A bundle of wires, 10.4 mm thick, comes down the hollow axis of a robot's base and twists by ±170° as the arm turns. Its lower end must be held still, as far down as the room allows, so that the twist spreads over a long stretch.

Datum: the base axis at the underside of a 6.35 mm aluminium plate; x points toward a motor.

- The plate has M4 threads at x = −27, y = ±4.5 mm.
- The wires come through its opening, which reaches from x = −13 to 13 mm and must stay clear.
- The motor begins at x = 25 mm.
- The floor is 122 mm below the plate. The wires need 45 mm above it to turn aside.
- Hold the bundle's centre within 12 mm of the axis, with an ordinary cable tie.
- The bundle tugs with up to 10 N.
- 1,500 a year, in a closed, dry base.

An angle of sheet steel does this with one fold: a foot under the plate and a leg hanging beside the wires. It is laser-cut from 1.9 mm DC01, folded and zinc plated.

The tie sits 73 mm below the plate, which leaves 49 mm for the wires to turn above the floor. The leg's face stands 15 mm from the axis, 2 mm clear of the opening's edge. A 10.4 mm bundle tied against it has its centre 9.9 mm from the axis.

The leg is 18 mm wide. A tug of 10 N at the tie bends it most at the fold: 10 × 69 / 10.8 = 64 MPa, less than half of what this steel bears before it yields. Two round notches of 3 mm radius in the edges keep the tie from sliding. Two screws 9 mm apart stop the foot from turning, which one screw would leave to friction.

CAD program (CadQuery, mm):

```python
"""Harness stay, drawn upside down: z = 0 is the underside of the plate, and z points down to the floor."""

import cadquery as cq

CLEAR = {2: 2.4, 2.5: 2.9, 3: 3.4, 4: 4.5, 5: 5.5, 6: 6.6, 8: 9, 10: 12}

SHEET = 1.9
STAY_PATH, STAY_WIDTH, STAY_TIE, STAY_SPOTS = [(-33, SHEET / 2), (-16, SHEET / 2), (-16, 80)], 18, 73, [(-27, -4.5), (-27, 4.5)]  # holds the wires far below the plate

start, (bend, _), (_, top) = STAY_PATH
outside = bend + SHEET / 2

stay = (
    cq.Workplane("XZ")
    .moveTo(start[0], 0)
    .lineTo(outside - 2 * SHEET, 0)
    .tangentArcPoint((2 * SHEET, 2 * SHEET))
    .lineTo(outside, top)
    .lineTo(outside - SHEET, top)
    .lineTo(outside - SHEET, 2 * SHEET)
    .tangentArcPoint((-SHEET, -SHEET))
    .lineTo(start[0], SHEET)
    .close()
    .extrude(STAY_WIDTH / 2, both=True)
)

holes = cq.Workplane("XY").pushPoints(STAY_SPOTS).circle(CLEAR[4] / 2).extrude(SHEET)

# notches keep the tie on
notches = (
    cq.Workplane("YZ", origin=(bend, 0, STAY_TIE))
    .pushPoints([(side * STAY_WIDTH / 2, 0) for side in (-1, 1)])
    .circle(6 / 2)
    .extrude(SHEET, both=True)
)

result = stay.cut(holes).cut(notches)
```
